Brace a thin upright post from behind, so that a push at its top does not rest on the screws in its foot alone.

- The post's rear face and the carriage plate's top meet at a right angle; that corner is the datum.
- One M5 thread in the post, 8 mm deep, 19 up. One in the plate, 7 mm deep, 19 back. Both lie 11.5 mm from the centreline.
- A sliding clamp plate reaches 6 mm from the centreline, and the post's edge is at 17.5 mm. The bracket stays between them.
- Two brackets share the work. A 150 N push, 217 mm up, gives 32.6 N m at the foot for brackets and foot screws together.
- 400 a year, two per slide.

Only 11.5 mm of width is free, so the bracket is a narrow, thick angle: 10 mm wide, with legs 26 mm long and 9 mm thick. It clears the sliding clamp plate by 0.5 mm.

The thickness also suits the screw. An M5 x 16 through 9 mm leaves 7 mm of thread, which just fills the carriage plate.

The inner corner has a 4.5 mm radius, as that is where the angle tries to open. The radius ends 13.5 mm from the outer corner, and the 8.5 mm screw head begins at 14.75 mm, so the head sits flat.

Each bracket is milled from 6061-T6 with both outer seats cut in one set-up. If they were not square, tightening the screws would pull the post out of upright. The two 5.5 mm holes are drilled in a jig.

The model, in FreeCAD:

```python
"""Post bracket."""

import FreeCAD as App
import Part
from FreeCAD import Vector

CLEARANCE = {2: 2.4, 3: 3.4, 4: 4.5, 5: 5.5}
PX = Vector(1, 0, 0)
PY = Vector(0, 1, 0)

BRACKET_W = 10
BRACKET_LEG = 26
BRACKET_T = 9
BRACKET_SCREW = 19
BRACKET_OUTLINE = [(0, 0, 0.5), (BRACKET_LEG, 0, 0.5), (BRACKET_LEG, BRACKET_T, 1), (BRACKET_T, BRACKET_T, 4.5), (BRACKET_T, BRACKET_LEG, 1), (0, BRACKET_LEG, 0.5)]
BRACKET_HOLES = [
    (CLEARANCE[5], BRACKET_T, Vector(BRACKET_T, BRACKET_SCREW, 0), PX),
    (CLEARANCE[5], BRACKET_T, Vector(BRACKET_SCREW, BRACKET_T, 0), PY),
]


def shape(corners):
    """The sketch of an outline."""
    points = [Vector(x, y, 0) for x, y, r in corners]
    arcs = []
    for i, (x, y, r) in enumerate(corners):
        # every corner is square
        p = points[i]
        a = (points[i - 1] - p).normalize() * r
        b = (points[(i + 1) % len(points)] - p).normalize() * r
        centre = p + a + b
        middle = centre + (p - centre).normalize() * r
        arcs.append((p + a, middle, p + b))
    edges = []
    for i, (start, middle, end) in enumerate(arcs):
        edges.append(Part.LineSegment(arcs[i - 1][2], start).toShape())
        edges.append(Part.Arc(start, middle, end).toShape())
    return Part.Face(Part.Wire(edges))


def cut_holes(piece, holes):
    """Cuts holes into a piece."""
    for d, depth, at, out in holes:
        piece = piece.cut(Part.makeCylinder(d / 2, depth, at - out * depth, out))
    return piece


bracket = shape(BRACKET_OUTLINE).extrude(Vector(0, 0, BRACKET_W))
bracket.translate(Vector(0, 0, -BRACKET_W / 2))
bracket = cut_holes(bracket, BRACKET_HOLES)

result = bracket
Part.show(result)
```
